- Frame of a small servo, between a bottom cover and a top case.
- Datum: centre of the base, z up. Outline 40 x 20 mm; seams at z 3.6 and 23.4; four 2 mm screws pass at x ±17.7, y ±7.7.
- Motor, 17 x 18 mm, front face up at x -10, z 20.7: 5 mm boss, two M1.6 threads at y ±5. Its pinion, 3.5 mm across, up to z 24.5 with its shaft, meshes toward +x.
- Gear pins, 1.5 mm: x -1, foot z 20.5; x -10, foot z 25.7.
- First wheel, 15.7 mm across: x -1, from z 22.25. Hollow gear above the motor: 7 mm bore, hub z 28.
- Output bush, 5 mm bore, at x 10.2, z 23.65 to 26.65: 130 N sideways.
- Potentiometer under it: 11 mm square, 4.6 mm high, top z 17.6, 5 mm boss and 3 mm shaft upward.
- Lead opening at +x, centred on the lower seam: 5.8 x 2.5 mm.
- Damp, grease. 100,000 a year.

Fine gears need true centre distances, so the motor's seat and every shaft's lower seat are in this one moulding. Glass-filled nylon, cored from both ends, gives a 1.3 mm deck with gears above and motor and sensor below.

The short pin must stand directly over the motor's pinion. A tower inside the hollow gear roofs that pinion, is open toward the first wheel, and holds the pin at z 25.7 to 27.9. Both pin seats are drawn 0.015 mm under the pins, for a press fit. As moulded they may be up to 0.062 mm larger; a pin is then up to 0.047 mm loose, and only the seat's floor and the top case keep it in.

The output's post is 4.92 mm, which leaves running play once the nylon has swollen, and hollow for the sensor's shaft. At 130 N its upper part bends to about 130 x 1.5 / 9.3 = 21 MPa.

The potentiometer snaps between two catches with 0.4 mm barbs, and two cheeks grip its sides so it cannot turn. Windows in the deck let the mould form the barbs without slides. The screw holes are cored from both seams and meet at z 14.

CAD program (FreeCAD, mm):

```python
"""Middle case."""

import math

import FreeCAD as App
import Part
from FreeCAD import Vector

CASE_L = 40
CASE_W = 20
CORNER_R = 1.3
WALL = 1
DRAFT = 0.6
LOWER_SEAM, UPPER_SEAM = 3.6, 23.4
LIP_T, LIP_H, LIP_PLAY = 0.8, 1, 0.05
LIP_INSET = WALL + LIP_PLAY + LIP_T
LEAD_IN = 0.3
SCREW_X, SCREW_Y = 17.7, 7.7
SCREW_HOLE_D = 2.2
SCREW_POST_R = 2
SCREW_SPOTS = [(sx * SCREW_X, sy * SCREW_Y) for sx in (-1, 1) for sy in (-1, 1)]
STAGE_1 = (0.3, 9, 51, 0.4, 0.9, 20)
STAGE_4 = (0.7, 9, 23, 0.2, 4.4, 25)
FACE_1 = STAGE_1[4]
OUTPUT_X = 10.2
LONG_PIN_X = OUTPUT_X - STAGE_4[0] * (STAGE_4[1] + STAGE_4[2]) / 2
MOTOR_X = LONG_PIN_X - STAGE_1[0] * (STAGE_1[1] + STAGE_1[2]) / 2
DECK_UNDER, DECK = 20.7, 22
END_PLAY, THRUST_PLAY = 0.05, 0.1  # from the potentiometer to its catches, and at each thrust face of the case
CASE_GAP = 0.25
FLOAT = 0.2  # under the output's bush, so that the closed case never clamps the output
WHEEL_1_Z = DECK + CASE_GAP
PIN_D = 1.5
MOUTH_CHAMFER = 0.15
PIN_SEAT_D = PIN_D - 0.015
LONG_PIN_Z = 20.5
SHORT_PIN_Z = 25.7
PIN_BOSS_D = 3.6
HUB_2_Z = 28
GATE_R = 3.1
GATE_ROOM_DEPTH, GATE_GROOVE_W, GATE_ROOM_DRAFT = 0.4, 1.6, 5  # room for the gates' stubs
EDGE_R, SMALL_R = 0.5, 0.2
TOWER_R, TOWER_ROOM_R, TOWER_HEAD_R, TOWER_FLAT = 3.2, 2.2, 1.9, 0.7
TOWER_ROOF_Z, TOWER_SHOULDER_Z = 24.9, 26.8
TOWER_TOP = HUB_2_Z - THRUST_PLAY
POST_FOOT_D, POST_BORE_D = 6.4, 3.3
PARTITION_Z, SCREW_WAIST_Z = 12, 14
DECK_RIB = 0.8
HOOK_T, HOOK_W, HOOK_BARB, HOOK_RAMP, HOOK_NOSE, HOOK_WINDOW = 0.85, 4, 0.4, 5, 1.4, 1.1
CHEEK_L, CHEEK_Z, CHEEK_GRIP = 9, 16.1, 0.02
BUSH_BORE = 5
BUSH_L = 3
POST_D = BUSH_BORE - 0.08  # running fit as moulded, with room for the nylon's swell
BUSH_Z = WHEEL_1_Z + FACE_1 + 0.5
POST_Z = BUSH_Z - FLOAT
POST_TOP = POST_Z + BUSH_L - THRUST_PLAY
PLATE_Z = BUSH_Z + BUSH_L + THRUST_PLAY
MOTOR_D = 17
MOTOR_BOSS_D = 5
MOTOR_BOSS_H = 0.7
MOTOR_SEAT_D = MOTOR_BOSS_D + 0.04
MOTOR_SCREW_Y = 5
MOTOR_SCREW_D = 1.6
MOTOR_SCREW_Z = DECK - 0.3
MOTOR_SCREW_HEAD_D = 3.2
POT_SIDE = 11
POT_H = 4.6
POT_TOP = 17.6
POT_BOSS_D = 5
HOOK_FACE, CATCH_Z = POT_SIDE / 2 + 0.02, POT_TOP - POT_H - END_PLAY
BARB_Z = CATCH_Z - HOOK_BARB * math.tan(math.radians(HOOK_RAMP))
NECK_W = 5.8
NOTCH_H = 2.5  # squeezes the neck's rubber by a fifth, onto the lead


def lean(height, angle=DRAFT):
    """How far a drafted wall moves over that height."""
    return height * math.tan(math.radians(angle))


def four_corners(z, corner):
    """A closed level wire from the points of its +x +y corner, the middle three of which lie on an arc."""
    edges = []
    end = Vector(corner[0][0], -corner[0][1], z)
    for sx, sy in ((1, 1), (-1, 1), (-1, -1), (1, -1)):
        points = [end] + [Vector(sx * x, sy * y, z) for x, y in corner[::sx * sy]]
        mid = len(points) // 2
        for a, b in zip(points[:mid - 1], points[1:mid]):
            edges.append(Part.LineSegment(a, b).toShape())
        edges.append(Part.Arc(*points[mid - 1:mid + 2]).toShape())
        for a, b in zip(points[mid + 1:-1], points[mid + 2:]):
            edges.append(Part.LineSegment(a, b).toShape())
        end = points[-1]
    return Part.Wire(edges)


def outline(z, inset=0):
    """The case's rounded rectangle at height z."""
    r = CORNER_R - inset
    x, y = CASE_L / 2 - CORNER_R, CASE_W / 2 - CORNER_R
    k = r * math.sqrt(0.5)
    return four_corners(z, [(x + r, y), (x + k, y + k), (x, y + r)])


def between_posts(z, inset, post_r):
    """A rectangle inside the case's outline, less a post round the screw in each corner."""
    x, y = CASE_L / 2 - inset, CASE_W / 2 - inset
    k = post_r * math.sqrt(0.5)
    return four_corners(z, [(x, SCREW_Y - post_r), (SCREW_X, SCREW_Y - post_r), (SCREW_X - k, SCREW_Y - k),
                            (SCREW_X - post_r, SCREW_Y), (SCREW_X - post_r, y)])


def room(z, height, inset):
    """The drafted space between the screw posts, narrowing away from z."""
    move = lean(abs(height))
    return Part.makeLoft([between_posts(z, inset, SCREW_POST_R),
                          between_posts(z + height, inset + move, SCREW_POST_R + move)], True, True)


def block(z, height, length, width, x=0, y=0, angle=DRAFT):
    """A rectangle extruded up (down, if height is negative), narrowing as it goes."""
    wires = []
    for level, move in ((z, 0), (z + height, lean(abs(height), angle))):
        u, v = length / 2 - move, width / 2 - move
        wires.append(Part.makePolygon([Vector(x + i * u, y + j * v, level)
                                       for i, j in ((-1, -1), (1, -1), (1, 1), (-1, 1), (-1, -1))]))
    return Part.makeLoft(wires, True, True)


def disc(z, height, d, x=0, y=0, angle=DRAFT):
    """A circle extruded up (down, if height is negative), narrowing as it goes."""
    h = abs(height)
    return Part.makeCone(d / 2, d / 2 - lean(h, angle), h, Vector(x, y, z), Vector(0, 0, height / h))


def prism(points, along):
    return Part.Face(Part.makePolygon(points + points[:1])).extrude(along)


def lip(z):
    """The four bars between the corner posts that locate the next piece of the case."""
    inset, clear = WALL + LIP_PLAY + LIP_T / 2, SCREW_POST_R + LIP_PLAY
    bars = []
    for side in (-1, 1):
        bars.append(block(z, LIP_H, LIP_T, 2 * (SCREW_Y - clear), x=side * (CASE_L / 2 - inset)))
        bars.append(block(z, LIP_H, 2 * (SCREW_X - clear), LIP_T, y=side * (CASE_W / 2 - inset)))
    return [bar.makeChamfer(SMALL_R, [e for e in bar.Edges if e.CenterOfMass.z > z + LIP_H - 0.01]) for bar in bars]


def hook(side):
    """One of the potentiometer's two catches; its barb holds a push on the shaft, and is spread from below to free it."""
    tip_z, slant = BARB_Z - HOOK_NOSE, lean(DECK_UNDER - CATCH_Z)
    corners = [(slant, DECK_UNDER), (0, CATCH_Z), (-HOOK_BARB, BARB_Z), (-HOOK_BARB, BARB_Z - LEAD_IN),
               (0.2, tip_z), (HOOK_T - lean(CATCH_Z - tip_z), tip_z), (HOOK_T + slant, DECK_UNDER)]
    points = [Vector(OUTPUT_X + side * (HOOK_FACE + u), -HOOK_W, z) for u, z in corners]
    return prism(points, Vector(0, 2 * HOOK_W, 0)).common(
        block(DECK_UNDER, LOWER_SEAM - DECK_UNDER, CASE_L, HOOK_W))


def cheek(side):
    """One of the two walls that grip the potentiometer's flanks and clock it."""
    root, tip = lean(DECK_UNDER - POT_TOP), WALL - lean(DECK_UNDER - CHEEK_Z)
    corners = [(-root, DECK_UNDER), (0, POT_TOP), (0, CHEEK_Z + 2 * LEAD_IN), (LEAD_IN, CHEEK_Z), (tip, CHEEK_Z), (WALL, DECK_UNDER)]
    points = [Vector(OUTPUT_X - CHEEK_L, side * (POT_SIDE / 2 - CHEEK_GRIP + u), z) for u, z in corners]
    return prism(points, Vector(2 * CHEEK_L, 0, 0)).common(
        block(DECK_UNDER, LOWER_SEAM - DECK_UNDER, CHEEK_L, CASE_W, OUTPUT_X))


def hook_window(side):
    """The opening in the deck through which the mould forms a catch."""
    x = OUTPUT_X + side * (HOOK_FACE - lean(CATCH_Z - BARB_Z) - HOOK_WINDOW / 2)
    return block(BARB_Z, DECK - BARB_Z, HOOK_WINDOW, HOOK_W + 0.4, x, angle=-DRAFT)


def grommet_notch():
    """Half of it lies in the middle case, half in the bottom cover."""
    notch = Part.makeBox(4 * WALL, NECK_W, NOTCH_H,
                         Vector(CASE_L / 2 - 2 * WALL, -NECK_W / 2, LOWER_SEAM - NOTCH_H / 2))
    return notch.makeFillet(EDGE_R, [e for e in notch.Edges if e.BoundBox.XLength > WALL])


height = UPPER_SEAM - LOWER_SEAM
case = Part.makeLoft([outline(LOWER_SEAM), outline(UPPER_SEAM, lean(height))], True, True)

# Locating lip, gear deck and the room under it
case = case.fuse(lip(UPPER_SEAM))
case = case.cut(room(UPPER_SEAM, DECK - UPPER_SEAM, LIP_INSET))
case = case.cut(room(LOWER_SEAM, DECK_UNDER - LOWER_SEAM, WALL))

# Wall of the motor's pocket, which also carries the long pin
pocket_x = MOTOR_X + MOTOR_D / 2 + 0.1
case = case.fuse(block(DECK_UNDER, PARTITION_Z - DECK_UNDER, WALL, CASE_W - WALL, pocket_x + WALL / 2))
case = case.fuse(Part.makeBox(PIN_BOSS_D / 2, PIN_BOSS_D, WALL,
                              Vector(pocket_x + WALL / 2, -PIN_BOSS_D / 2, DECK_UNDER - WALL)))
case = case.fuse(Part.makeCylinder(PIN_BOSS_D / 2, CASE_GAP - THRUST_PLAY, Vector(LONG_PIN_X, 0, DECK)))

# Groove in which the first gear's gate stubs run
groove = disc(DECK, -GATE_ROOM_DEPTH, 2 * GATE_R + GATE_GROOVE_W, LONG_PIN_X, angle=GATE_ROOM_DRAFT)
groove = groove.cut(disc(DECK, -GATE_ROOM_DEPTH, 2 * GATE_R - GATE_GROOVE_W, LONG_PIN_X, angle=-GATE_ROOM_DRAFT))
case = case.cut(groove)

# Tower over the motor's pinion, open toward the first wheel
tower_h = TOWER_SHOULDER_Z - DECK
flat_x = MOTOR_X + TOWER_FLAT
behind_flat = prism([Vector(-CASE_L / 2, -CASE_W / 2, DECK), Vector(flat_x, -CASE_W / 2, DECK),
                     Vector(flat_x - lean(tower_h), -CASE_W / 2, TOWER_SHOULDER_Z),
                     Vector(-CASE_L / 2, -CASE_W / 2, TOWER_SHOULDER_Z)], Vector(0, CASE_W, 0))
case = case.fuse(disc(DECK, tower_h, 2 * TOWER_R, MOTOR_X).common(behind_flat))
case = case.fuse(disc(TOWER_ROOF_Z, TOWER_TOP - TOWER_ROOF_Z, 2 * TOWER_HEAD_R, MOTOR_X))
case = case.cut(disc(DECK_UNDER, TOWER_ROOF_Z - DECK_UNDER, 2 * TOWER_ROOM_R, MOTOR_X))
case = case.cut(Part.makeCylinder(MOTOR_SEAT_D / 2, MOTOR_BOSS_H + 0.1, Vector(MOTOR_X, 0, DECK_UNDER)))
for side in (-1, 1):
    y = side * MOTOR_SCREW_Y
    case = case.cut(Part.makeCylinder(MOTOR_SCREW_D / 2 + 0.1, DECK - DECK_UNDER, Vector(MOTOR_X, y, DECK_UNDER)))
    case = case.cut(Part.makeCylinder(MOTOR_SCREW_HEAD_D / 2 + 0.1, DECK - MOTOR_SCREW_Z, Vector(MOTOR_X, y, MOTOR_SCREW_Z)))

# Ribbed post that the output's bush runs on
rib_l = CASE_W - 2 * WALL - LIP_T
case = case.fuse(Part.makeBox(DECK_RIB, rib_l, DECK_RIB, Vector(OUTPUT_X - DECK_RIB / 2, -rib_l / 2, DECK)))
case = case.fuse(disc(DECK, POST_Z - DECK, POST_FOOT_D, OUTPUT_X))
post = Part.makeCylinder(POST_D / 2, POST_TOP - POST_Z, Vector(OUTPUT_X, 0, POST_Z))
post = post.makeChamfer(LEAD_IN, [e for e in post.Edges if e.CenterOfMass.z > POST_TOP - 0.01])
case = case.fuse(post)

# Seat, catches and cheeks of the potentiometer
case = case.fuse(disc(DECK_UNDER, POT_TOP - DECK_UNDER, POT_BOSS_D + 2 * WALL, OUTPUT_X))
case = case.cut(disc(POT_TOP, DECK_UNDER - POT_TOP, POT_BOSS_D + 0.1, OUTPUT_X))
case = case.cut(disc(DECK_UNDER, PLATE_Z - DECK_UNDER, POST_BORE_D + 0.1, OUTPUT_X))
case = case.cut([hook_window(-1), hook_window(1)])
case = case.fuse([hook(-1), hook(1)])
case = case.fuse([cheek(-1), cheek(1)])

# Pin seats, screw holes cored from both ends, and the grommet's notch
for x, z, top, mouth in ((LONG_PIN_X, LONG_PIN_Z, WHEEL_1_Z - THRUST_PLAY, MOUTH_CHAMFER), (MOTOR_X, SHORT_PIN_Z, TOWER_TOP, LEAD_IN)):
    case = case.cut(Part.makeCylinder(PIN_SEAT_D / 2, top - z, Vector(x, 0, z)))
    case = case.cut(Part.makeCone(PIN_SEAT_D / 2, PIN_SEAT_D / 2 + mouth, mouth, Vector(x, 0, top - mouth)))
for x, y in SCREW_SPOTS:
    for seam in (LOWER_SEAM, UPPER_SEAM):
        case = case.cut(disc(SCREW_WAIST_Z, seam - SCREW_WAIST_Z, SCREW_HOLE_D, x, y, -DRAFT))
case = case.cut(grommet_notch())

result = case.removeSplitter()
Part.show(result)
```
